A motor's rotor needs a carrier that joins fourteen magnets to a hollow 17 g6 shaft, closes their magnetic circuit and passes 0.30 N m at up to 3,000 rpm. The magnets are arcs 4.4 mm wide and 10 mm long, spaced evenly about the shaft's axis with their inner faces at radius 10.79 mm and their long corners rounded to 0.55 mm; they work at about 1 T, alternate in polarity, and are glued on in production of 10,000 rotors a year.

The ring must be magnetic and must space fourteen magnets without a fixture. Its section is the same all along, so it can be pressed from soft magnetic iron powder with the ribs in place, then sintered. Only the end faces and bore need grinding. Milling fourteen seats into each ring would take far longer.

The outside is 21.5 mm, which leaves a 0.04 mm glue line under the magnets. The wall is then 2.25 mm. Half a magnet's width, 2.2 mm at 1 T, returns through it, so the iron also works at about 1 T.

Fourteen ribs, 0.55 mm wide and 0.4 mm high, stand between the magnets with about 0.08 mm of play a side, and back up the glue against torque. The ring is 10 mm long, like the magnets. Its bore is a plain 17 H7 with 0.2 mm chamfers. Bonded to the shaft it carries 300/(2π × 8.5² × 10) = 0.07 MPa, so it needs no key.

CAD program (CadQuery, mm):

```python
"""Rotor ring. The magnets' back iron; its ribs space them and carry their torque."""

import cadquery as cq

POLES = 14
POLE_PITCH = 360 / POLES
ROTOR_LENGTH = 10
RING_D = 21.5
RING_BORE = 17  # 17 H7, bonded on the joint's hollow shaft
RING_CHAMFER = 0.2
RIB_W, RIB_H = 0.55, 0.4

ring = (
    cq.Workplane("XY")
    .circle(RING_D / 2)
    .circle(RING_BORE / 2)
    .extrude(ROTOR_LENGTH)
    .polarArray(RING_D / 2, POLE_PITCH / 2, 360, POLES)
    .rect(2 * RIB_H, RIB_W)
    .extrude(ROTOR_LENGTH)
    .edges(cq.selectors.RadiusNthSelector(0))
    .chamfer(RING_CHAMFER)
)

result = ring
```
